A toothed belt turns the nut that rolls a robot's tool shaft. Design the pulley on that nut. Heights are from the nut's upper face.

- Nut: 43.5 mm spigot, free for 6 below its face; six M5 threads on a 36 circle. A 20 mm shaft runs through.
- Belt: 5GT, 18 wide, centred at 8. The ratio needs 34 teeth. The drive pulley has flanges, 20 apart.
- The nut goes in from below with its pulley on, through a 56 mm bore. The belt is laid on afterwards from above.
- Another nut turns overhead. Its bolt heads, within 44.5 mm diameter, hang down to 14; their washers, 46 mm over all, to 19.
- Torque: 12.9 N m at peak, both ways.
- Indoors, greased surroundings.

1,000 a year.

Thirty-four teeth give 53 mm over the tips, so the pulley passes the 56 mm bore with 1.5 mm to spare all round. There is no room for flanges; those of the drive pulley keep the belt on. The teeth are bevelled by 1 mm at the top, where the belt goes on.

The pulley is turned from 6061-T6, then drilled and its teeth milled. It reaches from 2.5 mm below the nut's face to 18 above. That covers the belt, which runs from -1 to 17, and stays 1 mm under the washers overhead.

A 2.5 mm deep recess centres it on the spigot. Above that, a 5 mm web takes six M5 screws. The rest is hollowed to 45.5 mm, because two sets of bolt heads share this space: its own end at 10 mm, the other nut's come down to 14. That leaves 1.7 mm of metal under the tooth roots, the thinnest place. The peak torque pulls 12.9 / 0.027 = 480 N in the belt. The bore is 24 mm, 2 mm clear of the shaft.

CAD program (CadQuery, mm):

```python
"""Spline nut pulley; z = 0 is its lower end, 2.5 mm below the nut's upper face."""

import math
import cadquery as cq

CLEAR = {3: 3.4, 4: 4.5, 5: 5.5, 6: 6.6}
LEAD_IN = 0.5
NUT_D = 43.5
NUT_PCD = 36
BELT_PITCH = 5
PITCH_LINE = 0.57
TOOTH_DEPTH, TOOTH_R, FLANK_R, TIP_R, FLANK_ANGLE, TOOTH_LEAD = 2, 1.5, 2.6, 0.5, 20, 1  # the 5GT groove
NUT_TEETH = 34
PULLEY_BORE, PULLEY_PILOT = 24, 2.5
SPLINE_WEB = 5
SPLINE_PULLEY_H = 20.5
SPLINE_RECESS = 45.5


def turned(*profile):
    """A body of revolution about z from its (radius, z) corners."""
    return cq.Workplane("XZ").polyline(profile).close().revolve(360, (0, 0), (0, 1))


def spun(p, angle):
    """A point turned about the origin, in degrees."""
    a = math.radians(angle)
    return cq.Vector(p.x * math.cos(a) - p.y * math.sin(a), p.x * math.sin(a) + p.y * math.cos(a))


tip_d = lambda teeth: round(teeth * BELT_PITCH / math.pi - 2 * PITCH_LINE, 2)


def groove_centres(teeth):
    """Of the root, flank and tip arcs on the +y side of the groove that lies on the x axis."""
    root = cq.Vector(tip_d(teeth) / 2 - TOOTH_DEPTH + TOOTH_R, 0)
    flank = root + spun(cq.Vector(0, TOOTH_R - FLANK_R), FLANK_ANGLE)
    a, b, c = flank.Length, tip_d(teeth) / 2 - TIP_R, FLANK_R + TIP_R
    angle = math.degrees(math.acos((a * a + b * b - c * c) / (2 * a * b)))
    return root, flank, spun(flank.normalized(), angle) * b


def toothed(teeth):
    """The section of a 5GT pulley: round roots, curved flanks and rounded tips."""
    root, flank, tip = groove_centres(teeth)
    low, high = [flank + (p - flank).normalized() * FLANK_R for p in (root, tip)]
    land = tip.normalized() * (tip_d(teeth) / 2)
    low_m, high_m, land_m = [cq.Vector(p.x, -p.y) for p in (low, high, land)]
    bottom = root - cq.Vector(TOOTH_R, 0)
    crest = spun(cq.Vector(tip_d(teeth) / 2, 0), 180 / teeth)

    section = cq.Workplane("XY").moveTo(low_m.x, low_m.y)
    for k in range(teeth):
        here, following = 360 * k / teeth, 360 * (k + 1) / teeth
        section = (
            section.threePointArc(spun(bottom, here), spun(low, here))
            .tangentArcPoint(spun(high, here), relative=False)
            .tangentArcPoint(spun(land, here), relative=False)
            .threePointArc(spun(crest, here), spun(land_m, following))
            .tangentArcPoint(spun(high_m, following), relative=False)
            .tangentArcPoint(spun(low_m, following), relative=False)
        )
    return section.close()


def nut_pulley_blank(high):
    """The teeth are bevelled at the end over which the belt goes on."""
    r = tip_d(NUT_TEETH) / 2
    bevel = turned((r - TOOTH_LEAD - 1, high + 1), (r + 1, high - TOOTH_LEAD - 1), (r + 1, high + 1))
    return toothed(NUT_TEETH).extrude(high).cut(bevel)


# A bore with a lead-in, up from z = 0.
seat = turned(
    (0, 0),
    (NUT_D / 2 + LEAD_IN, 0),
    (NUT_D / 2, LEAD_IN),
    (NUT_D / 2, PULLEY_PILOT),
    (0, PULLEY_PILOT),
)

result = (
    nut_pulley_blank(SPLINE_PULLEY_H)
    .cut(seat)
    .copyWorkplane(cq.Workplane("XY", origin=(0, 0, SPLINE_PULLEY_H)))
    .cboreHole(PULLEY_BORE, SPLINE_RECESS, SPLINE_PULLEY_H - PULLEY_PILOT - SPLINE_WEB)
    .copyWorkplane(cq.Workplane("XY", origin=(0, 0, PULLEY_PILOT + SPLINE_WEB)))
    .polarArray(NUT_PCD / 2, 30, 360, 6)
    .hole(CLEAR[5], SPLINE_WEB)
)
```
